- Connects the knee hinge of a left leg brace to its thigh cuff, and leads a 1.2 mm steel rope, nylon-coated to 1.4 mm, over the outer thigh to the front of the knee.
- Datum: knee axis; x backward, y up, z outward.
- Knee hub: a bar 16 mm wide with its face at z = 13.5 and M4 threads at x = 0, y = 43, 67 and 96.
- Cuff: pivots at y = 120 on a 12 × 21 × 5 bearing whose outer face is at z = 19.5. A sliding face 34 × 58 mm, centred at y = 137, lies at z = 13.5.
- The rope arrives from (82, 245, -4) toward (7, 156, 43). It must leave downward at x = -54.5, z = 7, from about y = 80, and swings 14 degrees forward as the knee bends.
- Pulleys: 28 mm outside, 25 mm at the groove, bearing 3 × 10 × 4.
- At full extension the shank plate closes on the link at x = -18.5, y = 44 to 57, with about 300 N. Below y = 60 the plate sweeps the space in front of that, up to z = 13.
- Rope pull: 200 N each stride, 323 N at most.
- Two a year.

Three rope corners, a bearing seat and a stop have to sit on one strip beside the knee. PA12, sintered lying flat, makes them in one piece. The bearing seat is then bored to 20.94 mm, 0.06 under the bearing, for grip.

The base is a plate 6 mm thick and 37 mm wide at the knee, with a corner that reaches forward to the last pulley. The rope runs over a pulley in the first fork, dives through a slot in the plate and passes under a second pulley. It then turns down round a flat one in the front corner. The first corner turns it by about 51 degrees, so that pulley takes 323 × 2 sin 25.3° = 276 N. Its fork is broad at the foot, and the sliding face behind the plate takes the thrust.

The corner pocket is open below, so the rope touches only the pulley through its 14 degree swing. A block under the plate, beside the hub's bar, meets the shank plate at full extension.

Two hub screws are counterbored and the third is countersunk.

The model, in build123d:

```python
"""Left thigh link."""

import math
from collections import namedtuple
from functools import cache
from build123d import *

CLEARANCE = {2.5: 2.9, 3: 3.4, 4: 4.5}
CSK = 2.24  # ISO 10642 head over thread diameter
BEARINGS = {"623": (3, 10, 4), "624": (4, 13, 5), "685": (5, 11, 5), "695": (5, 13, 4), "6801": (12, 21, 5), "6804": (20, 32, 7)}
ROPE = 1.2
Wheel = namedtuple("Wheel", "name bearing tread")
TREAD = 18  # fifteen rope diameters, where the rope only leans on a pulley or doesn't run over it under load
THIGH_TREAD = 25  # twenty-one, where it runs round a corner at full pull
ROPE_BEND, THIGH_BEND = (TREAD + ROPE) / 2, (THIGH_TREAD + ROPE) / 2
GROOVE_DEPTH = 1.5
THIGH_PULLEY_D = THIGH_TREAD + 2 * GROOVE_DEPTH
IDLER, ENTRY_IDLER = "623", "624"
GUIDE_WHEEL = Wheel("Pulley", IDLER, TREAD)
LINK_WHEEL = Wheel("Link pulley", IDLER, THIGH_TREAD)
FORK_W, FORK_SIDE, FORK_PLAY, AXLE_PLAY = 15, 0.6, 0.3, 0.3  # the room beside a pulley is half a rope
FORK_BOSS_D = {IDLER: 5, ENTRY_IDLER: 6.5}  # coned bosses lead a bearing in and touch only its inner ring
FORK_GAP = BEARINGS[IDLER][2] + 2 * FORK_SIDE
WINCH_Z = 55
SPOOL_D = 70
HINGE_Y, HINGE_Z = -15, WINCH_Z - (SPOOL_D + ROPE) / 2 - ROPE_BEND
TRACK_X, TRACK_SLANT = 84, 3.5
BLOCK_PITCH = 27.5
FIRST_PULLEY = 50
GUIDE_PULLEYS = 6
EYELET_AT = (14, 9)
UPPER_HUB_Z = (5, 13.5)
UPPER_BAR_W = 16
LINK_SCREWS, TOP_SCREW, PIVOT = (43, 67), 96, 120
LINK_W, LINK_Z = 37, (13.5, 19.5)
ROPE_Z = 7
EXIT_CORNER, DIAGONAL_ANGLE = (54.5, 82.5), 50
DIAGONAL_CORNERS = [(212, -4), (96, 43), (30, ROPE_Z)]  # (along the diagonal, z)
HIP_WIDTH, INLET_AT = 175, (-101, 245)  # worn, the inlet lies straight under the guide's tip
LINK_CORNER = [(54, 64.5), (59, 69.5), (59, 89)]
LINK_OUTLINE = [(-LINK_W / 2, 26), (LINK_W / 2, 26), (LINK_W / 2, 64.5), *LINK_CORNER, (23, 132),
    (23, 146), (3, 170), (-12, 172), (-23.5, 162), (-LINK_W / 2, 156)]
EXIT_CHEEK, EXIT_CHEEK_Z = [(24, 64.5), *LINK_CORNER, (28, 89), (24, 86)], 0
OVER_CHEEK, UNDER_CHEEK = (THIGH_PULLEY_D / 2 + 0.5, 38), (11, 36)  # radius and length
OVER_SILL = 3.5  # the first fork's front wall ends square, so far under the axle
EXIT_MOUTH = 11  # the exit pulley's pocket opens squarely through the cheek's top, so far behind the axle
DIVE_SLOT = (6, 58)  # along the diagonal
Limb = namedtuple("Limb", "x z y r slope")
THIGH = Limb(12, -72, 90, 72, 0.135)
HORN_TOP = 60
UP, DOWN = (Align.CENTER, Align.CENTER, Align.MIN), (Align.CENTER, Align.CENTER, Align.MAX)
Y = Vector(0, 1, 0)
Z = Vector(0, 0, 1)


def polar(r, angle):
    return r * math.cos(math.radians(angle)), r * math.sin(math.radians(angle))


def at(point, axis=Z, side=1, x_dir=None):
    """A place with its z along axis; side -1 mirrors it to the left."""
    flip = lambda v: Vector(side * Vector(v).X, Vector(v).Y, Vector(v).Z)
    return Location(Plane(flip(point), x_dir=flip(x_dir), z_dir=flip(axis)) if x_dir else Plane(flip(point), z_dir=flip(axis)))


def outline(points, plane=Plane.XY, radius=0):
    with BuildSketch(plane) as sketch:
        with BuildLine():
            Polyline(*points, close=True)
        make_face()
        if radius:
            fillet(sketch.vertices(), radius)
    return sketch.sketch


def slab(points, low, high, mode=Mode.ADD, radius=0):
    extrude(outline(points, Plane.XY.offset(low), radius), high - low, dir=Z, mode=mode)


def block(xs, ys, zs, mode=Mode.ADD):
    with Locations(tuple(sum(span) / 2 for span in (xs, ys, zs))):
        Box(*(abs(b - a) for a, b in (xs, ys, zs)), mode=mode)


def hole(point, d, depth, axis=Z):
    """A hole from point into the work; axis points out of its mouth."""
    with Locations(at(point, axis)):
        Cylinder(d / 2, depth, align=DOWN, mode=Mode.SUBTRACT)


def countersunk_hole(point, d, depth, axis=Z, series=CLEARANCE):
    with Locations(at(point, axis)):
        CounterSinkHole(series[d] / 2, CSK * d / 2, depth, 90)


def mirrored(shape):
    with BuildPart() as left:
        add(shape)
        mirror(about=Plane.YZ, mode=Mode.REPLACE)
    return left.part


Sheave = namedtuple("Sheave", "plane arrives leaves way_in way_out")


def sheave(before, corner, after):
    """The pulley that turns the tendon at a corner on the thigh: z is its axle, x points to the corner."""
    a, b = (corner - before).normalized(), (after - corner).normalized()
    half, inward = math.radians(a.get_angle(b)) / 2, (b - a).normalized()
    run = THIGH_BEND * math.tan(half)
    return Sheave(Plane(corner + inward * THIGH_BEND / math.cos(half), -inward, a.cross(b)), corner - a * run, corner + b * run, a, b)


def ring_boss(face, axis, bearing):
    """A cone that stands on a cheek, with its small end at face; axis points into the cheek."""
    r = FORK_BOSS_D[bearing] / 2
    with Locations(at(face, axis)):
        Cone(r, r + 2, FORK_SIDE + 0.1, align=UP)


def fork_slot(plane, reach, way, wheel=GUIDE_WHEEL):
    """Room for a pulley that comes in along way, with the bosses and the hole for its axle."""
    bore, _, width = BEARINGS[wheel.bearing]
    radius, gap = wheel.tread / 2 + GROOVE_DEPTH + FORK_SIDE, width + 2 * FORK_SIDE
    with Locations(at(plane.origin, plane.z_dir, x_dir=way)):
        Cylinder(radius, gap, mode=Mode.SUBTRACT)
        Box(reach, 2 * radius, gap, align=(Align.MIN, Align.CENTER, Align.CENTER), mode=Mode.SUBTRACT)
    for axis in (plane.z_dir, -plane.z_dir):
        ring_boss(plane.origin + axis * (width + FORK_PLAY) / 2, axis, wheel.bearing)
    hole(plane.origin + plane.z_dir * 13, bore + AXLE_PLAY, 26, plane.z_dir)


DIAGONAL = Plane(EXIT_CORNER, x_dir=polar(1, 180 - DIAGONAL_ANGLE), z_dir=polar(1, 90 - DIAGONAL_ANGLE))
TRACK = Plane((TRACK_X, HINGE_Y, 0), x_dir=polar(1, -TRACK_SLANT), z_dir=Z)
GUIDE_AXLES = [TRACK.from_local_coords((0, -FIRST_PULLEY - k * BLOCK_PITCH, HINGE_Z)) for k in range(GUIDE_PULLEYS)]
GUIDE_TIP = GUIDE_AXLES[-1] - TRACK.y_dir * EYELET_AT[0] + Z * EYELET_AT[1]
INLET_CORNER = Vector(*INLET_AT, THIGH.z - HIP_WIDTH / 2 + GUIDE_TIP.X)
ROUTE = [INLET_CORNER + Y * 50, INLET_CORNER, *(DIAGONAL.from_local_coords(c) for c in DIAGONAL_CORNERS),
    Vector(*EXIT_CORNER, ROPE_Z), Vector(EXIT_CORNER[0], 0, ROPE_Z)]
INLET, ENTRY, OVER, UNDER, EXIT = (sheave(*ROUTE[k:k + 3]) for k in range(5))
PIVOT_BORE = BEARINGS["6801"][1] - 0.06  # nylon grips a 6801 bearing; its shoulder and the slide plate keep the link on it


def fork_cheeks(pulley, radius, length):
    """The side view of a fork that stands on the link."""
    s, z, _ = DIAGONAL.to_local_coords(pulley.plane.origin)
    with BuildSketch(DIAGONAL.offset(FORK_W / 2)) as sketch:
        with Locations((s, z)):
            Circle(radius)
        add(outline([(s - length / 2, LINK_Z[0]), (s + length / 2, LINK_Z[0]), (s + length / 2, LINK_Z[1]), (s + 0.7 * radius, z + 0.7 * radius),
            (s - 0.7 * radius, z + 0.7 * radius), (s - length / 2, LINK_Z[1])]))
        with Locations((s, LINK_Z[0])):
            Rectangle(length, 20, align=(Align.CENTER, Align.MAX), mode=Mode.SUBTRACT)
    return sketch.sketch


@cache
def make_right_thigh_link():
    low, top = LINK_Z
    axle = EXIT.plane.origin
    with BuildPart() as link:
        slab(LINK_OUTLINE, low, top, radius=1)
        extrude(fork_cheeks(OVER, *OVER_CHEEK), FORK_W, dir=-DIAGONAL.z_dir)
        extrude(fork_cheeks(UNDER, *UNDER_CHEEK), FORK_W + 6.5, dir=-DIAGONAL.z_dir)
        # under the plate: the extension stop beside the hub's bar, and the exit pulley's pocket
        slab([(UPPER_BAR_W / 2 + 0.2, 42), (LINK_W / 2, 42), (LINK_W / 2, 66), (30, 66), (30, 86), (UPPER_BAR_W / 2 + 0.2, 86)], UPPER_HUB_Z[0], low)
        slab(EXIT_CHEEK, EXIT_CHEEK_Z, low)
        block((axle.X, axle.X + THIGH_PULLEY_D), (HORN_TOP, axle.Y + 1), (ROPE_Z - FORK_GAP / 2, ROPE_Z + FORK_GAP / 2), Mode.SUBTRACT)  # the tendon swings 14 degrees forward
        block((axle.X - EXIT_MOUTH, axle.X), (axle.Y, axle.Y + THIGH_PULLEY_D / 2), (ROPE_Z - FORK_GAP / 2, ROPE_Z + FORK_GAP / 2), Mode.SUBTRACT)
        fork_slot(EXIT.plane, 20, -Y, LINK_WHEEL)
        with Locations(DIAGONAL):
            block(DIVE_SLOT, (ROPE_Z - 2.5, top + 4), (-FORK_GAP / 2, FORK_GAP / 2), Mode.SUBTRACT)  # the tendon dives through the plate
        with Locations(at(OVER.plane.origin, DIAGONAL.z_dir, x_dir=DIAGONAL.x_dir)):
            Box(40, THIGH_PULLEY_D + 6, FORK_GAP, align=(Align.MIN, Align.CENTER, Align.CENTER), mode=Mode.SUBTRACT)  # the fork is open at its tip
        with Locations(at(OVER.plane.origin - Z * OVER_SILL, DIAGONAL.z_dir, x_dir=Z)):
            Box(THIGH_PULLEY_D / 2, OVER_CHEEK[1], FORK_GAP, align=(Align.MIN, Align.CENTER, Align.CENTER), mode=Mode.SUBTRACT)
        fork_slot(OVER.plane, 20, -Z, LINK_WHEEL)
        fork_slot(UNDER.plane, 20, Z, LINK_WHEEL)
        with Locations(at(OVER.plane.origin + Z * (THIGH_PULLEY_D / 2 + 1.8), DIAGONAL.z_dir, x_dir=Z)):
            Box(2.4, 4, FORK_W)  # keeps a slack rope in the groove
            with Locations((-2, 0, FORK_W / 2 - 2.5), (-2, 0, 2.5 - FORK_W / 2)):
                Box(3, 4, 5)
        with Locations(at(UNDER.plane.origin - DIAGONAL.z_dir * FORK_W / 2, -DIAGONAL.z_dir, x_dir=Z)):
            Box(30, 5.8, 4.3, align=UP, mode=Mode.SUBTRACT)  # nut slot
        hole(UNDER.plane.origin + DIAGONAL.z_dir * (FORK_W / 2 + 5), 6.5, 5, DIAGONAL.z_dir)  # room for the screw's head
        countersunk_hole((axle.X, axle.Y, top), 3, top - ROPE_Z - 3)
        for y in LINK_SCREWS:
            hole((0, y, top), CLEARANCE[4], top - low)
            hole((0, y, top), 9, 2.4)
        countersunk_hole((0, TOP_SCREW, top), 4, top - low)
        hole((0, PIVOT, top), PIVOT_BORE, BEARINGS["6801"][2])
        hole((0, PIVOT, top), 18.5, top - low)
    return link.part


@cache
def make_left_thigh_link():
    return mirrored(make_right_thigh_link())


result = make_left_thigh_link()
```
